Rain that stands on a robot's flat aluminium deck must not run into a round opening under its insect lamp. The opening is 276 mm in diameter in 2 mm 5052 sheet. A spun funnel hangs in it, and its rim, 1 mm thick and 284 mm across, needs support from below. The flat of that rim begins at 276 mm. The lamp's base fits over the part and leaves 285 mm of diameter; its depth will be made to suit. Water may stand 2 mm deep on the deck. The funnel with its catch weighs well under 1 kg. Forty a year.

A raised edge does what a bead of sealant alone can't: it keeps standing water below the joint even if the bead ages. The part is a plain ring, laser-cut from 4 mm 5052 sheet, so the sheet's thickness is the height and nothing needs turning or rolling. Four millimetres is twice the depth of the standing water.

Inside it is 276 mm, flush with the opening, and outside 284 mm, flush with the funnel's rim. The whole 4 mm width therefore supports the flat of the rim, and 0.5 mm stays free to the lamp's base all round.

The ring has no holes. It is the same alloy as the deck, is welded to it all round from the inside, where the two edges lie flush, and is powder-coated with it. The bead needs no dressing: the funnel narrows below its rim, and at the deck's surface it is 3 mm clear of the ring. There must be no weld outside: even a 2 mm fillet is wider than the 0.5 mm there, and the lamp's base wouldn't go down over it.

The part in build123d (millimetres):

```python
"""Lamp coaming. Welded all round on the deck's top; water that stands there can't run in."""

import math
from build123d import *

FUNNEL_R = 136
FUNNEL_RIM = 6
COAMING_H = 4
COAMING_W = 4


def outline(*corners, radius=0):
    """A flat face through corners (u, v), or (u, v, radius) where a corner has a radius of its own."""
    points, path = [Vector(*c[:2]) for c in corners], []
    for k, corner in enumerate(corners):
        p, r = points[k], corner[2] if len(corner) > 2 else radius
        a, b = (points[k - 1] - p).normalized(), (points[(k + 1) % len(points)] - p).normalized()
        half = math.radians(a.get_angle(b)) / 2
        path.append((p + a * (r / math.tan(half)), p + (a + b).normalized() * (r / math.sin(half) - r), p + b * (r / math.tan(half))) if r else (p,))
    edges = []
    for this, following in zip(path, path[1:] + path[:1]):
        if len(this) == 3:
            edges.append(Edge.make_three_point_arc(*this))
        if (following[0] - this[-1]).length > 1e-6:
            edges.append(Edge.make_line(this[-1], following[0]))
    face = Face(Wire(edges))
    return face if face.normal_at().Z > 0 else -face


def section(*corners):
    """Half section (radius, z) of a round piece, to revolve about Z."""
    return Plane.XZ * outline(*corners)


def turned_part(*corners):
    with BuildPart() as part:
        revolve(section(*corners), Axis.Z)
    return part.part


def sleeve(bore, outside, z0, z1):
    return turned_part((bore / 2, z0), (outside / 2, z0), (outside / 2, z1), (bore / 2, z1))


outside = 2 * (FUNNEL_R + FUNNEL_RIM)

result = sleeve(outside - 2 * COAMING_W, outside, 0, COAMING_H)
```
